- A cover for the shallow drained pan in a drone's lid. Rain must fall through it; leaves and twigs must stay out, and it shades the pan.
- Recess for it: 1 mm deep, flush with the lid's top, with a rim about 3 mm wide to rest on.
- Recess corners (x, y) from the aircraft's centre, mirrored at x = 0: 46.3, -116.4; 61.4, -82; 61.4, 6; 32.4, 84; 20.3, 122.4.
- Four posts in the pan, 6.5 mm across, each with a pilot hole for a 2.9 mm tapping screw, at x = ±52, y = -54 and 4.
- Load: hands during carrying and cleaning.
- Outdoors all year. 100 a year.

At 1 mm deep, the recess asks for sheet. 5052-H32 aluminium resists weather and is stiff enough for a hand at this thickness. A laser cuts outline and holes in one pass, so 100 a year need no punch.

The edge follows the recess with 0.4 mm of play, and its corners are rounded to 3 mm. Hexagonal holes, 6.4 mm across flats at a pitch of 9, leave webs of 2.6 mm and open about half the area: 35.5 of every 70 mm². Rain falls through, and leaves stay on top.

Hole centres keep about 7 mm from the edge, so a plain border lies on the rim. They also keep 7.5 mm from the four screws, whose 3.4 mm holes sit in solid metal. The middle is unsupported, and a hard knock can dent it.

The model, in build123d:

```python
"""Lid mesh."""

from math import dist, sqrt
from build123d import *

CLEAR = {2.5: 2.9, 3: 3.4, 4: 4.5, 5: 5.5}
MESH_EDGE, MESH_T, MESH_PITCH, MESH_HOLE = [(46, -116), (61, -82), (61, 6), (32, 84), (20, 122)], 1, 9, 6.4
MESH_SCREWS = [(x, y) for x in (-52, 52) for y in (-54, 4)]
Z = Vector(0, 0, 1)


def at_z(z):
    return Plane.XY.offset(z)


def outline(points, plane=Plane.XY):
    """A closed outline; a third number rounds that corner."""
    with BuildSketch(plane) as sketch:
        Polygon(*[p[:2] for p in points], align=None)
        for p in points:
            if len(p) > 2:
                fillet(sketch.vertices().sort_by_distance((p[0], p[1], 0))[0], p[2])
    return sketch.sketch


def both_sides(half):
    """A half outline at +x and its mirror image."""
    return [*half, *((-p[0], *p[1:]) for p in reversed(half))]


def mesh_edge(inset):
    last = len(MESH_EDGE) - 1
    return both_sides([(x - inset * (0.7 if k in (0, last) else 1.03), y + inset * ((k == 0) - (k == last))) for k, (x, y) in enumerate(MESH_EDGE)])


def mesh_holes():
    edge, points = mesh_edge(7)[:len(MESH_EDGE)], []
    for row in range(-14, 16):
        y = row * MESH_PITCH * sqrt(3) / 2
        for (x0, y0), (x1, y1) in zip(edge, edge[1:]):
            if y0 <= y < y1:
                half = x0 + (x1 - x0) * (y - y0) / (y1 - y0)
                points += [(x, y) for x in ((k + row % 2 / 2) * MESH_PITCH for k in range(-8, 8)) if abs(x) <= half]
    return [p for p in points if all(dist(p, screw) > 7.5 for screw in MESH_SCREWS)]


def hexagon(flats, z):
    with BuildSketch(at_z(z)) as sketch:
        RegularPolygon(flats / 2, 6, major_radius=False)
    return sketch.sketch


with BuildPart() as mesh:
    cell = hexagon(MESH_HOLE, 0).wire().rotate(Axis.Z, 30)
    edge = outline([(*p, 3) for p in mesh_edge(0)]).wire()
    eye = Wire.make_circle(CLEAR[3] / 2)
    add(Solid.extrude(Face(edge, [*(Pos(p) * cell for p in mesh_holes()), *(Pos(p) * eye for p in MESH_SCREWS)]), Z * MESH_T), clean=False)

result = mesh.part
```
